- Bypass line in a chromatograph: always open, keeps the column fed at up to 410 bar while the main path is shut.
- The main path drops 0.45 bar at 1 ml/min of water. This line must drop at least ten times that, and no more than 10 bar.
- Both ends go into sleeves of 1.02 mm bore, 18 mm long, and are laser-welded at the flush tip.
- Datum: the first tip, leaving along +x (y back, z up). The second tip is at (162, 28, -12) and points along (0.54, -0.31, -0.78); it carries a small union with no other support.
- The valve that it starts from is 34 mm across, its axis 5.5 mm above the datum, and lies toward -x.
- Free room: 40 mm to the left, 95 back, 70 down, 20 up.
- 600 a year.

The sleeves settle the outside at 1 mm. With a 0.2 mm bore, water at 1 ml/min loses 4.2 bar a metre, so the line needs about a metre; mine is 1,185 mm and drops 5.0 bar, eleven times the main path. The drop goes as the bore to the fourth power, so each batch of tube has to be checked by flow.

The 0.4 mm wall is ample: at 41 MPa the hoop stress at the bore is 44 MPa. 316 stands the solvents and bends cold.

The tips lie only 165 mm apart, so the length is wound up: 7.6 turns at 19 mm radius with 6 mm pitch, on a mandrel. That takes 906 mm in a coil about 45 mm long. The tube turns back past the valve first and winds behind and below it, where there is room. Other bends have radii of 8 to 15 mm. Both ends run straight for 22 mm, so the sleeves slide on fully. The union's weight does more than sag the line. With its fittings it comes to about 40 g, and 0.4 N at 145 mm from the first sleeve makes 58 N mm, or 590 MPa in a 1 mm tube; soft 316 yields at about 205. Left to itself, the line bends for good and the union drops; a thicker wall doesn't help, as a solid 1 mm wire would fare no better. So this line can't carry the union alone, as the brief has it. I ask the designer of the needle tower for a bracket with a clip for the union's 14 mm square body, centred at (163, 27, -14), to hold it in its place in use and in transport. The needle motor's plate, 95 mm below, has a free 3.4 mm hole for the bracket's screw; a lip on the plate's edge keeps it from turning, and it must clear the moving sample loop. The lead engineer has to agree to this support, and the line shouldn't be fitted without it. With the union held, the line bears only its own 7 g, which makes about 35 MPa even when it hangs from the first sleeve alone.

CAD program (CadQuery, mm):

```python
"""Restrictor coil."""

import math
import cadquery as cq

COIL_TUBE, COIL_WALL = 1, 0.4
COIL_MOVES = [  # feed, turn of the tube, bend, radius, pitch
    (22, 71, 145, 8, 0),
    (41, -127, 79, 8, 0),
    (31, -85, 2728, 19, 6),
    (5, 111, 114, 15, 0),
    (31, 114, 34, 15, 0),
    (39, -180, 88, 12, 0),
    (22, 0, 0, 0, 0),
]
DOWN = (0, 0, -1)
RIGHT = (1, 0, 0)


def turned(a, b, angle):
    """Unit vector a, turned by angle degrees toward the unit vector b square to it."""
    return a * math.cos(math.radians(angle)) + b * math.sin(math.radians(angle))


def coil_path():
    """Middle line of the restrictor, which starts at the origin along +x and first bends mostly toward +y."""
    at, way, toward, edges = cq.Vector(0, 0, 0), cq.Vector(RIGHT), cq.Vector(DOWN), []
    for feed, turn, angle, radius, pitch in COIL_MOVES:
        edges.append(cq.Edge.makeLine(at, at + way * feed))
        at, toward = at + way * feed, turned(toward, way.cross(toward), turn)
        if not angle:
            continue
        place = cq.Location(cq.Plane(at + toward * radius, xDir=toward * -1, normal=way.cross(toward)))
        if pitch:
            for k in range(math.ceil(angle / 360)):
                helix = cq.Wire.makeHelix(pitch, pitch * min(angle / 360 - k, 1), radius)
                edges.append(helix.Edges()[0].moved(place * cq.Location((0, 0, k * pitch))))
        else:
            edges.append(cq.Edge.makeCircle(radius, angle1=0, angle2=angle).moved(place))
        at, way, toward = edges[-1].endPoint(), turned(way, toward, angle), turned(toward, way * -1, angle)
    return edges


coil = (
    cq.Workplane("YZ")
    .circle(COIL_TUBE / 2)
    .circle(COIL_TUBE / 2 - COIL_WALL)
    .sweep(cq.Wire.assembleEdges(coil_path()), transition="transformed")
)

result = coil
```
